Inside a bedside air pump, one part should hold down battery, pump and valves together. Datum: the centre of the case at its seam; x right, y up, z to the front, from where the part goes on.

- Five posts end at z = 6, for 2.9 mm screws: (±39.5, 41.5), (3, ±21.3), (3, -60.5).
- Battery pack: 68 x 37 mm, centre (0, 43.5), top z = 4.
- Two valves: x = -6 to 20, each 15 mm wide, at y = -32.5 and -49.5, tops z = 4.
- Foam pads, 3 mm thick, go on the pack and the valves and should be squeezed by a third.
- Pump: along the x axis in a rubber sleeve, 34.3 mm outside as fitted, x = -6 to 14. It lies in a cradle of 17 mm radius and should be squeezed by 0.6 to 0.7 mm, so that it neither slides nor turns.
- The circuit board's back is at z = 23.

Build rate: 20,000 a year.

The five posts almost draw the shape: a cross bar over the pack and a strap running down over pump and valves. Both are 14 mm wide and 2.5 mm thick, in injection moulded ABS.

With its underside on the posts at z = 6, the plate stands 2 mm above pack and valves. A 3 mm pad is then squeezed by 1 mm, as asked.

Over the pump the strap rises into an arch of 16.7 mm radius. With the cradle's 17 mm that leaves 33.7 mm for a 34.3 mm sleeve, so the rubber is squeezed by about 0.6 mm. The arch tops out at 19.2 mm, clear of the board. A screw on each side of it keeps it from spreading.

The cross bar spans 79 mm between its screws and would bow under the pads. Two ribs, 1.5 mm thick and 4 mm high, make it roughly seven times as stiff as the flat bar. The strap is held at closer intervals and has none.

CAD program (OpenSCAD, mm):

```openscad
// Clamp plate. A ribbed bar over the pack, a strap over the pump's sleeve, and a bar over both valves.

$fn = 96;

CASE_DRAFT = 1;
SCREW_CLEAR = 3.2;
RIB_T = 1.3;
CLAMP_Z = 6;
CLAMP_T = 2.5;
CLAMP_W = 14;
CLAMP_X = 3;
CLAMP_Y = 41.5;
CLAMP_RIB = 4;
CLAMP_END = 4;
HEAD_D = 30;
MOUNT_T = 2;
MOUNT_SQUEEZE = 0.3;
MOUNT_SCREW = 21.3;
CLAMP_SCREWS = [[-39.5, CLAMP_Y], [39.5, CLAMP_Y], [CLAMP_X, MOUNT_SCREW], [CLAMP_X, -MOUNT_SCREW], [CLAMP_X, -60.5]];

inner = HEAD_D + 2 * MOUNT_T - 2 * MOUNT_SQUEEZE;
half = CLAMP_W / 2;
wing = CLAMP_SCREWS[1][0];
end = CLAMP_SCREWS[4][1] - CLAMP_END;
tip = wing + CLAMP_END;
eps = 0.01;

module along_x(diameter, x0, x1) {
    translate([x0, 0, 0])
        rotate([0, 90, 0])
            cylinder(d = diameter, h = x1 - x0, $fn = 192);
}

// A block on z = 0 whose sides lean in by CASE_DRAFT.
module drafted(x, y, h) {
    lean = 2 * h * tan(CASE_DRAFT);
    linear_extrude(h, scale = [(x - lean) / x, (y - lean) / y])
        square([x, y], center = true);
}

module outline() {
    // outer corners 4, inner corners 8
    offset(r = 4) offset(delta = -4)
        offset(r = -8) offset(delta = 8)
            polygon([
                [CLAMP_X - half, end], [CLAMP_X + half, end],
                [CLAMP_X + half, CLAMP_Y - half], [tip, CLAMP_Y - half],
                [tip, CLAMP_Y + half], [-tip, CLAMP_Y + half],
                [-tip, CLAMP_Y - half], [CLAMP_X - half, CLAMP_Y - half]
            ]);
}

module plate() {
    translate([0, 0, CLAMP_Z])
        difference() {
            linear_extrude(CLAMP_T) outline();
            for (p = CLAMP_SCREWS)
                translate([p[0], p[1], -eps])
                    cylinder(d = SCREW_CLEAR, h = CLAMP_T + 2 * eps);
        }
}

module ribs() {
    for (way = [-1, 1])
        translate([0, CLAMP_Y + way * (half - 2), CLAMP_Z + CLAMP_T])
            drafted(2 * wing, RIB_T + 0.2, CLAMP_RIB);
}

module strap() {
    intersection() {
        along_x(inner + 2 * CLAMP_T, CLAMP_X - CLAMP_W, CLAMP_X + CLAMP_W);
        translate([CLAMP_X, 0, CLAMP_Z + CLAMP_T])
            drafted(CLAMP_W, 2 * inner, inner);
    }
}

difference() {
    union() {
        plate();
        ribs();
        strap();
    }
    along_x(inner, CLAMP_X - CLAMP_W, CLAMP_X + CLAMP_W);
}
```
